A small fluorescence cell sends a light beam through a liquid sample. This part lets the light through the cell's wall; one stands on each side of the sample.

Requirements, with heights from the cell's underside and widths from its vertical axis:

- The wall runs from the sample chamber, 1.5 mm from the axis, to the cell's outer face at 6.25 mm.
- Black quartz glass lies below 12.9 mm and above 17.1 mm. Black quartz blocks on both sides are cut to suit this part.
- Clear area: at least 7 mm², centred on the axis.
- Rays lean up to 6 degrees in the sample. Over its 3 mm length they must not strike the chamber's side walls, 1.5 mm either side of the axis.
- Pass 220 to 1,100 nm with little glow of its own.
- Joints tight to water and ethanol, with nothing in them that glows.
- 4 to 60 °C; 6,000 a year.

Light at 220 nm and low glow call for UV-grade synthetic quartz glass. It expands like the black quartz round it, so the joints can be fused without glue.

The height is the 4.2 mm between the neighbours. Width is the free choice. A 6 degree ray drifts 3 × tan 6° = 0.32 mm, so the window may be at most 3 − 0.64 = 2.36 mm wide. At 2.2 mm it keeps 0.4 mm to each side wall and gives 2.2 × 4.2 = 9.2 mm².

The block fills the wall's whole 4.75 mm depth. A thin pane would need a rebate with inside corners in the black glass. A full-depth block has only flat faces: it is sawn, its joint faces are lapped, and its inner end is lapped flush with the blocks beside it after fusing. That end is then polished before the chamber is closed round it, as a lapped face is matt and would scatter the beam. The outer end is finished with the cell, so the piece itself needs no bevels.

CAD program (FreeCAD, mm):

```python
"""Beam window. Clear block; the beam runs along y.

The origin is the block's middle: 15 mm above the cell's underside, 3.875 mm from its axis.
"""

import FreeCAD as App
import Part
from FreeCAD import Vector

SIDE = 12.5
PATH = 3
WINDOW_H = 4.2
APERTURE = 2.2  # narrower than the chamber, so the beam clears its side walls
WALL = (SIDE - PATH) / 2  # windows fill the wall's whole depth

window = Part.makeBox(
    APERTURE, WALL, WINDOW_H, Vector(-APERTURE / 2, -WALL / 2, -WINDOW_H / 2)
)

result = window
Part.show(result)
```
